Our rail carriages ship without a rail. Something has to lie in the rail's channel until the block is fitted, to back the balls against knocks. The fitter holds the carriage against the rail's end and pushes; the rail must drive this piece out by hand force, with no tool.

Measured from the rail's middle and the carriage's underside, four rows of 3.175 mm balls have their centres at ±7.25, heights 4.35 and 10.45. Retainers leave free height from 4.0 to 10.7. Rubber lips at both ends, 61.4 apart over their tips, are what can hold the piece. Their opening is 14.5 wide, narrowing to 10.4 at the heights of the rows, and at each row they reach to 1.84 from the ball centres. It sits in grease for months, then is thrown away or kept for taking the block off again. One per carriage, 200,000 a year.

This is a short dummy rail that only has to resist grease and knocks, so I mould it in polypropylene.

It is 62 mm long, 0.3 mm proud of the lips at each end, so the rail's end meets it first and pushes it out. Its width is 14.5 mm, and it stands from height 4.35 to 10.45, clear of the retainers.

Four grooves of 3.4 mm diameter run along its corners. They leave about 0.1 mm round each ball: close enough to back it, loose enough to slide. The rubber lips reach 0.14 mm into the same grooves and grip the piece by friction, so it needs no catch.

Troughs above and below a 1.5 mm web save material and open outward for the mould. The ends' corners are cut back by 1.5 mm, so that its sides enter the lips without tearing them. The ridges between troughs and grooves lie further in, where this cut doesn't reach. With square ends they would overlap the rubber by 0.14 mm along the grooves, and by 0.35 mm at their outer corners, which are 11.1 mm apart where the opening is 10.4 mm. So the grooves' edges have a bevel at both ends, 0.4 mm deep and 0.3 mm long. The ends lean back by 1° for the mould, which takes a little off the bevel at those corners: it brings them to 10.4 mm apart at the lower rows, which just matches the opening, and to 10.5 mm at the upper ones. There 0.04 mm of overlap is left on each side, less than the 0.14 mm by which the rubber yields in the grooves anyway. The bevel stops where the lips' tips rest, so the grip stays.

The part in FreeCAD (millimetres):

```python
"""Keeper. A short dummy rail that backs the balls until the block is fitted."""

import math

import FreeCAD as App
import Part
from FreeCAD import Vector

MID = 7.4  # height of the middle of the ball rows above the carriage's underside
ROW_X, ROW_DZ = 7.25, 3.05  # the ball rows lie this far to each side of the rail's middle, and this far above and below MID
PANEL_DEPTH = 0.2
KEEPER_L, KEEPER_NOSE, KEEPER_WEB, KEEPER_WEB_Z = 62, 1.5, 1.5, 6.6
KEEPER_GROOVE = 3.4  # clears the balls and is gripped by the lips
GROOVE_BEVEL, GROOVE_BEVEL_L = 0.4, 0.3  # leads the ridges into the lips, and stops where the lips' tips rest
TROUGH_FLOOR, TROUGH_MOUTH = 3.3, 4.4
LABEL_Y, LABEL_W, LABEL_L = -8.5, 3.5, 15  # sunk panel under the keeper
SIDES = (1, -1)
CORNERS = [(side, level) for side in SIDES for level in SIDES]
ROWS = [(side * ROW_X, MID + level * ROW_DZ) for side, level in CORNERS]


def mirrored(half):
    """A whole outline from its right half, which rises."""
    return [*half, *[(-x, y) for x, y in reversed(half)]]


def plan(z, inset):
    """The keeper's outline at height z, with all its sides moved in by inset."""
    x, y = ROW_X - inset, KEEPER_L / 2 - inset
    nose = KEEPER_NOSE - (2 - math.sqrt(2)) * inset
    points = mirrored([(x - nose, -y), (x, -y + nose), (x, y - nose), (x - nose, y)])
    return Part.makePolygon([Vector(px, py, z) for px, py in points + points[:1]])


halves = []
for level in SIDES:
    end_z = MID + level * ROW_DZ
    inset = abs(end_z - KEEPER_WEB_Z) * math.tan(math.radians(1))
    halves.append(Part.makeLoft([plan(KEEPER_WEB_Z, 0), plan(end_z, inset)], True, True))
keeper = halves[0].fuse(halves[1]).removeSplitter()

cutters = [
    Part.makeCylinder(KEEPER_GROOVE / 2, KEEPER_L, Vector(x, -KEEPER_L / 2, z), Vector(0, 1, 0))
    for x, z in ROWS
]
# Bevels at both ends of the grooves
cutters += [
    Part.makeCone(
        KEEPER_GROOVE / 2,
        KEEPER_GROOVE / 2 + GROOVE_BEVEL,
        GROOVE_BEVEL_L,
        Vector(x, end * (KEEPER_L / 2 - GROOVE_BEVEL_L), z),
        Vector(0, end, 0),
    )
    for x, z in ROWS
    for end in SIDES
]
for level in SIDES:
    trough = [(TROUGH_FLOOR, KEEPER_WEB_Z + level * KEEPER_WEB / 2), (TROUGH_MOUTH, MID + level * ROW_DZ)]
    points = mirrored(trough[::level])
    outline = Part.makePolygon([Vector(x, -KEEPER_L / 2, z) for x, z in points + points[:1]])
    cutters.append(Part.Face(outline).extrude(Vector(0, KEEPER_L, 0)))

panel = Part.makeBox(
    LABEL_W,
    LABEL_L,
    PANEL_DEPTH,
    Vector(-LABEL_W / 2, LABEL_Y - LABEL_L / 2, KEEPER_WEB_Z - KEEPER_WEB / 2),
)
uprights = [e for e in panel.Edges if e.BoundBox.ZLength > PANEL_DEPTH / 2]
cutters.append(panel.makeFillet(0.8, uprights))

for cutter in cutters:
    keeper = keeper.cut(cutter)

result = keeper.removeSplitter()
Part.show(result)
```
